Two opposed vanes sweep the gas through the first stage of an oil-sealed vacuum pump. They are the same part, so we need 800 a year.

- Cylinder: iron, bore 280 mm, 305 mm long between flat end walls.
- Rotor: 229.8 mm in diameter, its axis 25 mm above the bore's, turning at 419 r/min. One slot 16 mm wide runs right through it and holds both vanes.
- Shaft flanges: 100 mm in diameter, on the rotor's axis. They fill the slot for 22 mm from each end, and their inner edges have a 1 mm chamfer, which clears the corners of the vane.
- Springs: three between the vanes, one in the middle and one 90 mm to each side. Each is 10 mm in diameter and 80 mm long as fitted, and pushes with about 25 N.

The vane must follow the bore all the way round, with up to 1 bar across the part that stands out. It runs in oil and warms from 20 to 80 °C, while the cylinder stays cooler.

Rubbing on the bore day and night calls for a light vane. Phenolic laminate, milled dry, gives about 0.8 kg, and rotation presses it outward with at most 0.8 x 0.103 x 43.9² = 160 N. Iron would press about five times as hard.

The outline is a T. The head is 304.1 mm long and 64 mm high. With the vane fully in, its tip is 115 mm from the shaft's axis, so the head stops at 51 mm, just clear of the flanges' 50 mm radius. The 258 mm stem passes between them and makes the vane 130 mm high. When 50 mm stands out, 80 mm still guides it. Gas then bends it at the rotor's rim to 0.1 x 50 x 304 x 25/12,700 = 3 MPa.

Warming adds 304 x 40e-6 x 60 = 0.73 mm in length, within the 0.9 mm left at the ends. The thickness is 15.84 mm.

The tip has a 20 mm radius. Its contact wanders about 4 mm to each side and so stays on the curve. Pockets 30 mm deep hold the springs.

The model, in build123d:

```python
"""First vane."""

from build123d import *

CHAMFER = 1
FIRST_L = 305
SLOT_PLAY = 0.16
FIRST_VANE_GAP = 0.45
SLOT, TIP_R, VANE_CORNER = 16, 20, 4.5
FIRST_VANE = dict(length=FIRST_L - 2 * FIRST_VANE_GAP, head=64, stem=258, height=130, springs=(-90, 0, 90))
POCKET_D = 10.5
POCKET_DEPTH = 30
GUIDE_IN = 15
GUIDE_HOLE = 5.45
DOWN = (0, 0, -1)
RIGHT = (1, 0, 0)
CUT = Mode.SUBTRACT


def facing(point, way):
    """A place whose z points that way."""
    return Plane(point, x_dir=(0, way[0], 0) if way[0] else RIGHT, z_dir=way).location


def outline(points, plane=Plane.XY, radius=0):
    """A closed outline on a plane. A third number on a point rounds that corner, and radius rounds them all."""
    with BuildSketch(plane) as sketch:
        with BuildLine():
            Polyline(*(point[:2] for point in points), close=True)
        make_face()
        if radius:
            fillet(sketch.vertices(), radius)
        for x, y, r in (point for point in points if len(point) == 3):
            fillet(sketch.vertices().sort_by_distance((x, y, 0))[0], r)
    return sketch.sketch


def sink(places, profile):
    """Cuts a round hole of that half section at each place."""
    with BuildPart() as tool:
        revolve(outline([(0, profile[0][1]), *profile], Plane.XZ), Axis.Z)
    with Locations(*places):
        add(tool.part, mode=CUT)


def drill(places, d, depth, flat=False):
    sink(places, [(d / 2, 0), (d / 2, -depth), (0, -depth - (0 if flat else 0.3 * d))])


def vane_outline(length, head, stem, height, **_):
    """The T of a vane, as y and z from the middle of its tip."""
    side = [(length / 2, 0), (length / 2, -head), (stem / 2, -head, VANE_CORNER), (stem / 2, -height, CHAMFER)]
    return outline([*side, *((-y, *rest) for y, *rest in reversed(side))], Plane.YZ)


def vane_pockets(height, springs, **_):
    return [facing((0, y, -height), DOWN) for y in springs]


sizes = FIRST_VANE
guided = False

with BuildPart() as blade:
    extrude(vane_outline(**sizes), (SLOT - SLOT_PLAY) / 2, both=True)
    with BuildSketch(Plane.XZ), Locations((0, -TIP_R)):  # the rounded tip
        Circle(TIP_R)
        Rectangle(SLOT + 2, sizes["height"], align=(Align.CENTER, Align.MAX))
    extrude(amount=sizes["length"], both=True, mode=Mode.INTERSECT)
    drill(vane_pockets(**sizes), POCKET_D, POCKET_DEPTH, flat=True)
    if guided:
        drill(vane_pockets(**sizes), GUIDE_HOLE, POCKET_DEPTH + GUIDE_IN)

result = blade.part
```
